- The ink store of a self-inking stamp: it wets the rubber text before every print.
- Text plate: 58 x 22 mm, centred on the pad. It comes up from below, and at rest stays 0.4 to 0.7 mm deep in the pad's face (the datum).
- The text's relief is 1.1 mm; the ground between the letters must stay dry.
- Room, including whatever holds the pad: 62 x 27 mm, and 7.4 mm up from the datum.
- The pad hangs face down and must not drip. Ink is water-based.
- At least 800 prints from one charge.
- Indoors, 10 to 35 °C. 200,000 a year.

Open-cell foam holds ink by capillary action, so it doesn't drip when it hangs face down, and it gives way under the text without a hard stop.

It is 59 x 24 mm: 0.5 mm beyond the plate at each end and 1 mm at each side, so the edge letters are still inked when the parts sit slightly off centre. The 62 x 27 mm room then leaves 1.5 mm all round for a holder's walls.

The thickness is 5.5 mm, which leaves 1.9 mm for a floor behind it. That makes 59 x 24 x 5.5 = 7.8 cm³ of foam. I estimate about 1,000 prints from a charge, still to be tested.

A steel-rule die cuts it from sheet in one stroke; the corners are rounded to 1 mm.

CAD program (FreeCAD, mm):

```python
"""Ink pad."""

import FreeCAD as App
import Part
from FreeCAD import Vector

PAD_L = 59
PAD_W = 24
PAD_T = 5.5
PAD_R = 1

pad = Part.makeBox(PAD_L, PAD_W, PAD_T, Vector(-PAD_L / 2, -PAD_W / 2, 0))
upright = [e for e in pad.Edges if e.BoundBox.ZLength > PAD_T / 2]
result = pad.makeFillet(PAD_R, upright)

Part.show(result)
```
